A ventilation flap of about 1 kg hangs from the front of an indoor cabinet on two hinges and swings up 65°; this is the fixed half of each hinge, 1,200 a year. Measured from the axis of its 4 mm pin, which is 80 mm long and held fast in the moving half, the frame's face lies 3.65 mm behind, with M4 nuts 12 mm below the axis and 25 mm to each side of the middle. The moving half has two knuckles of 3.2 mm radius, 15.6 mm wide and centred 16 mm to each side, its foot comes up to 22.8 mm below the axis, and the cabinet door's lower edge passes 7 mm above it.

At about 5 N on each hinge, strength decides nothing here; the leaf only has to be thin, run freely and fit between flap and door. It is laser cut from 1.5 mm DC01, curled at the top and zinc plated.

The sheet lies flat on the frame and rolls forward round a 4.3 mm bore. The pin is fixed in the other half, so it turns here, with 0.3 mm of play. The eye's outer radius is 3.65 mm, which leaves 7 - 3.65 = 3.35 mm under the door.

Over its 80 mm length the leaf has three knuckles, so the pin is held at both ends. The two gaps are 16.4 mm wide and give the moving knuckles 0.4 mm on each side. They are cut down to 4.5 mm below the axis, 1.3 mm clear of those knuckles.

Two 4.5 mm holes take the screws. The leaf ends 21 mm below the axis, above the foot.

The model, in OpenSCAD:

```openscad
// Sill leaf. The flap hinge's fixed leaf, about its pin.

$fn = 96;
eps = 0.01;

CURL = 280;
LEAF_L = 80;
LEAF_T = 1.5;
KNUCKLES = 5;
KNUCKLE_Z = 156;
LEAF_PIN_D = 4;
LEAF_PLAY = 0.3;
KNUCKLE_GAP = 0.4;
KNUCKLE_RELIEF = 4.5;
LEAF_DROP = 21;
KNUCKLE_Y = -(LEAF_PIN_D + LEAF_PLAY) / 2 - LEAF_T;
LEAF_SCREW_PITCH = 50;
LEAF_SCREW_Z = 144;
CLEAR_4 = 4.5;

function arc(r, start, sweep) =
    let (n = ceil($fn * abs(sweep) / 360))
    [for (i = [0:n]) r * [cos(start + sweep * i / n), sin(start + sweep * i / n)]];

// The section of a rolled eye about the origin.
module curl(bore, t, start, sweep) {
    polygon(concat(
        arc(bore / 2 + t, start, sweep),
        arc(bore / 2, start + sweep, -sweep)
    ));
}

// The room for the other leaf's knuckles, counted from the middle one.
module knuckle_gaps(places) {
    step = LEAF_L / KNUCKLES;
    for (k = places)
        translate([k * step, 0, 0])
            cube([step + KNUCKLE_GAP, 2 * KNUCKLE_RELIEF, 2 * KNUCKLE_RELIEF], center = true);
}

module leaf() {
    difference() {
        rotate([90, 0, 90])
            linear_extrude(height = LEAF_L, center = true)
                union() {
                    curl(LEAF_PIN_D + LEAF_PLAY, LEAF_T, 0, CURL);
                    translate([-KNUCKLE_Y - LEAF_T, -LEAF_DROP])
                        square([LEAF_T, LEAF_DROP]);
                }
        knuckle_gaps([-1, 1]);
        for (side = [-1, 1])
            translate([side * LEAF_SCREW_PITCH / 2, 0, LEAF_SCREW_Z - KNUCKLE_Z])
                rotate([90, 0, 0])
                    cylinder(h = 2 * (-KNUCKLE_Y + eps), d = CLEAR_4, center = true);
    }
}

leaf();
```
